- Holds the bevel pinion's shaft in the side port of a drone's gearbox, and keeps the grease in.
- Datum: the pinion's axis, with x = 0 at the mounting face and plus outwards.
- Gearbox: port bore 37 mm, inwards from x = -0.5; four M4 threads at ±19, ±19 mm. A 0.5 mm shim fills the gap up to x = 0; it is chosen from 0.3 to 0.7 mm to set the gears' mesh.
- Two sealed bearings, 15 × 28 × 7 mm, at x = -9.5 to -2.5 and x = 20.5 to 27.5.
- Room: gear cavity from x = -11.5 inwards; belt pulley from x = 29.5 outwards; a deck 33 mm from the axis on each side.
- The screws are reached through 13 mm holes in the pulley, 25.5 mm from the axis on the diagonals.
- Loads: 300 N side pull of the belt at x = 40.5; about 60 N outwards along the axis from the gears. The gearbox reaches 70 °C.
- 25 a year.

The belt pulls outside both bearings, so the outer one carries 300 × 46.5/30 = 465 N and the inner one 165 N. One rigid piece has to hold both in line.

I turn it from 6061-T6. A 24 mm bore between the seats leaves a 2 mm shoulder for each outer ring, and the inner one takes the gears' 60 N. The seats are 27.98 mm: aluminium outgrows steel by about 0.016 mm on this diameter between 20 and 70 °C, so only 0.004 mm of the 0.02 mm press is left when hot. A bearing may be 0.009 mm under size and would then sit 0.005 mm loose, so both go into the warmed housing with retaining compound.

The 36.98 mm pilot centres the housing in the port, and its groove takes an O-ring. That groove lies over the inner bearing seat and still leaves 3.3 mm of wall.

The flange is 64 mm across and 5 mm thick. It leaves 2.9 mm outside the screw holes and stays 1 mm clear of the decks. Beyond it the barrel is only 34 mm, so the screw heads and a driver pass beside it.

CAD program (CadQuery, mm):

```python
"""Pinion housing. Its z is the brief's x; PAD_X, HOUSING_X and PINION_BEARING_X count from the gearbox's centre."""

import cadquery as cq

SLIP = 0.02  # off the shaft, where a pilot or bearing slides on
PINION_PRESS = 0.02
LEAD_IN = 0.5
CLEAR = {2.5: 2.9, 3: 3.4, 4: 4.5, 5: 5.5, 6: 6.6}
MESH_SHIM = 0.5  # under the housing's flange: chosen from 0.3 to 0.7 to set the gears' contact and backlash
PAD_X = 58
PAD_BOLT = 19
PAD_BORE = 37
ORING_GROOVE_DEPTH = 1.2
ORING_GROOVE_W = 2
PAD_RING_DEPTH = 4.5
PINION_BEARING = (15, 28, 7)
PINION_BEARING_X = (49, 79)
HOUSING_FLANGE_D, HOUSING_FLANGE_T, HOUSING_D, HOUSING_BORE = 64, 5, 34, 24
PAD_GROOVE_D = PAD_BORE - 2 * ORING_GROOVE_DEPTH
HOUSING_X = PAD_X + MESH_SHIM


def turned(*outline):
    """A round piece, from its half section through (diameter, z)."""
    points = [(d / 2, z) for d, z in outline]
    return cq.Workplane("XZ").polyline(points).close().revolve(360, (0, 0, 0), (0, 1, 0))


outside, width = PINION_BEARING[1] - PINION_PRESS, PINION_BEARING[2]
start, end, pilot = PINION_BEARING_X[0] - HOUSING_X, PINION_BEARING_X[1] + width - HOUSING_X, PAD_BORE - SLIP
groove = [s * ORING_GROOVE_W / 2 - PAD_RING_DEPTH for s in (-1, 1)]

housing = turned(
    (outside, start), (pilot, start),
    (pilot, groove[0]), (PAD_GROOVE_D, groove[0]), (PAD_GROOVE_D, groove[1]), (pilot, groove[1]),
    (pilot, 0), (HOUSING_FLANGE_D, 0), (HOUSING_FLANGE_D, HOUSING_FLANGE_T), (HOUSING_D, HOUSING_FLANGE_T),
    (HOUSING_D, end), (outside, end),
    (outside, end - width), (HOUSING_BORE, end - width), (HOUSING_BORE, start + width), (outside, start + width),
)
housing = housing.faces("<Z or >Z").edges().chamfer(LEAD_IN)
# the flange's upper rim
housing = housing.edges(cq.selectors.RadiusNthSelector(-1)).edges(">Z").chamfer(LEAD_IN)

bolt_holes = (
    cq.Workplane("XY")
    .rarray(2 * PAD_BOLT, 2 * PAD_BOLT, 2, 2)
    .circle(CLEAR[4] / 2)
    .extrude(HOUSING_FLANGE_T)
)
result = housing.cut(bolt_holes)
```
